The vertical axis of a robot runs on a ball screw. If control is lost, the nut must meet something softer than metal at each end.

- The screw is 20 mm in diameter and turns inside the part.
- At each end of the stroke, 12 mm remain between the nut and a flat metal face with a 25 mm hole. In normal use the nut must not touch the part.
- Screw heads round the gap leave a clear circle of 36 mm. They stand up to 2.8 mm into the gap.
- Energy to absorb: 15 J, before metal meets metal.
- One end faces up, the other down. There are no threads for it in either face.
- Two per robot, so 600 a year.

A ring round the screw loads the nut evenly, and a slice of urethane tube is exactly that. I cut it 10 mm long, so the nut passes the end of its stroke by 2 mm before it touches.

The bore is 25 mm, 2.5 mm clear of the turning screw and level with the hole behind. The outside is 35 mm, inside the screw heads. That leaves 471 mm² of urethane. Stopping 15 J within 5 mm takes a mean force of 3 kN, or 6.4 MPa, which the material recovers from. The tube must be hard enough to push back like that, so I order it in 90 Shore A: with a modulus of about 20 MPa, the ring stops the nut in some 4.5 mm. At 60 Shore A it would need about 7.6 mm, and metal would meet first. The screw heads allow about 7 mm of crush, so some travel is left over. With no threads to use, each ring is glued to its face, and the same piece serves both ends.

CAD program (OpenSCAD, mm):

```openscad
// Lift bumper.

$fn = 96;

BUMPER = [35, 25];
BUMPER_T = 10;

eps = 0.01;

module tube(outside, bore, bottom, top) {
    translate([0, 0, bottom])
        difference() {
            cylinder(d = outside, h = top - bottom);
            translate([0, 0, -eps])
                cylinder(d = bore, h = top - bottom + 2 * eps);
        }
}

tube(BUMPER[0], BUMPER[1], 0, BUMPER_T);
```
